Please design the cover of a small measuring head. Users lift it by this cover at every sample, so it should be light and pleasant to hold. It also keeps splashes off a motor and bare solder joints.

Datum: the sample tube's axis and the underside of the head's base, y to the rear.
- Base: 48.8 x 77.8 mm, corners 3.5 mm, 4 mm thick, centred at y = 18. The cover surrounds it.
- Screws: 2.9 mm tapping screws come up through 3.4 mm holes in the base at (0, -16) and (±10, 50), and reach 9 mm above it.
- Motor: 24.4 mm across, centred at x = -1.7, top at 23.4 mm.
- Cable: 3.8 mm thick, leaving through the rear at x = 0, 7.4 mm up. It is already fitted when the cover goes on.

Someone may press on top, over the tube, with 50 N. It is wiped with 70% ethanol. Numbers are 250 a year, and there is some money for tooling.

A thin shell with three long screw bosses is slow to machine but simple to mould, so the tooling money goes into a mould. ABS gives a light, smooth cover. The mould parts at the rim and needs no slides.

The walls are 1.6 mm with 3° of draft, and a 4 mm radius round the top suits the hand. The cable's notch is open to the rim: the cover slides down over the fitted cable, and the notch comes straight out of the mould.

Each boss stands on the base and is 5.4 mm across at its end. Its hole, 2.4 mm and tapering, has a lead-in for the screw. It runs 0.5 mm into the top wall, which thins the root. Even so, the boss's wall is 1.9 mm there, more than the top's own 1.6 mm and far above the usual limit of 60% of it, or 1 mm. Shallow sink marks are therefore likely on top; a fine matt texture in the mould makes them less visible.

Of 50 N over the tube, the front boss takes 50 x 50 / 66 = 38 N. On the 13.8 mm² that bear round the base's 3.4 mm hole, that is 2.7 MPa. The top is 0.7 mm above the motor; whether it stays clear under 50 N has to be tested.

The model, in CadQuery:

```python
"""Head cap. Its rim lies on z = 0, which is 0.2 mm above the underside of the base."""

import math

import cadquery as cq


def grid(xs, ys):
    return [(x, y) for y in ys for x in xs]


def both(half, middle=0):
    return (middle - half, middle + half)


CAP, CAP_H, CAP_R, CAP_EDGE, CAP_DRAFT, CAP_UP, HEAD_Y = (53, 82), 25.5, 5.5, 4, 3, 0.2, 18
CAP_WALL, BOSS_D, BOSS_R, BOSS_TAPER, PILOT_D, PILOT_LEAD = 1.6, 5.4, 0.4, 0.18, 2.4, 0.3
CAP_SCREWS = [(0, -16)] + grid(both(10), [50])
BASE_T = 4
CABLE_Z = 7.4
NOTCH = 4.6


def upright(y):
    """The plane at this y, drawn in x and z; it faces the front."""
    return cq.Workplane("XZ", origin=(0, y, 0))


def cap_body(inset):
    """The cap's outside, or with the wall as inset, the room in it."""
    outline = (
        cq.Sketch()
        .rect(CAP[0] - 2 * inset, CAP[1] - 2 * inset)
        .vertices()
        .fillet(CAP_R - inset)
    )
    return (
        cq.Workplane("XY", origin=(0, HEAD_Y, 0))
        .placeSketch(outline)
        .extrude(CAP_H - inset, taper=CAP_DRAFT)
        .faces(">Z")
        .edges()
        .fillet(CAP_EDGE - inset)
    )


ceiling, seat, cable = CAP_H - CAP_WALL, BASE_T - CAP_UP, CABLE_Z - CAP_UP

boss = (
    cq.Workplane("XZ")
    .polyline([
        (0, seat - ceiling),
        (BOSS_D / 2, seat - ceiling),
        (BOSS_D / 2 + BOSS_TAPER, 0),
        (BOSS_D / 2 + 0.8, 0),
        (BOSS_D / 2 + 0.8, 0.2),
        (0, 0.2),
    ])
    .close()
    .revolve(360, (0, 0, 0), (0, 1, 0))
    .edges("%CIRCLE")
    .edges(cq.selectors.RadiusNthSelector(1))
    .fillet(BOSS_R)
)

cap = cap_body(0).cut(cap_body(CAP_WALL))
for x, y in CAP_SCREWS:
    # cored into the wall, to lessen the sink on top
    pilot = cq.Solid.makeCone(
        PILOT_D / 2, PILOT_D / 2 - BOSS_TAPER, ceiling - seat + CAP_WALL / 3, pnt=cq.Vector(x, y, seat)
    )
    lead = cq.Solid.makeCone(
        PILOT_D / 2 + PILOT_LEAD, PILOT_D / 2 - PILOT_LEAD, 4 * PILOT_LEAD, pnt=cq.Vector(x, y, seat)
    )
    cap = cap.union(boss.translate((x, y, ceiling))).cut(pilot).cut(lead)

arc_x = NOTCH / 2 * math.cos(math.radians(CAP_DRAFT))
arc_z = cable + NOTCH / 2 * math.sin(math.radians(CAP_DRAFT))
notch = (
    upright(HEAD_Y + CAP[1] / 2)
    .moveTo(arc_x, arc_z)
    .threePointArc((0, cable + NOTCH / 2), (-arc_x, arc_z))
    .lineTo(-NOTCH / 2 - 0.4, 0)
    .lineTo(NOTCH / 2 + 0.4, 0)
    .close()
    .extrude(2 * CAP_WALL)
)

result = cap.cut(notch)
```
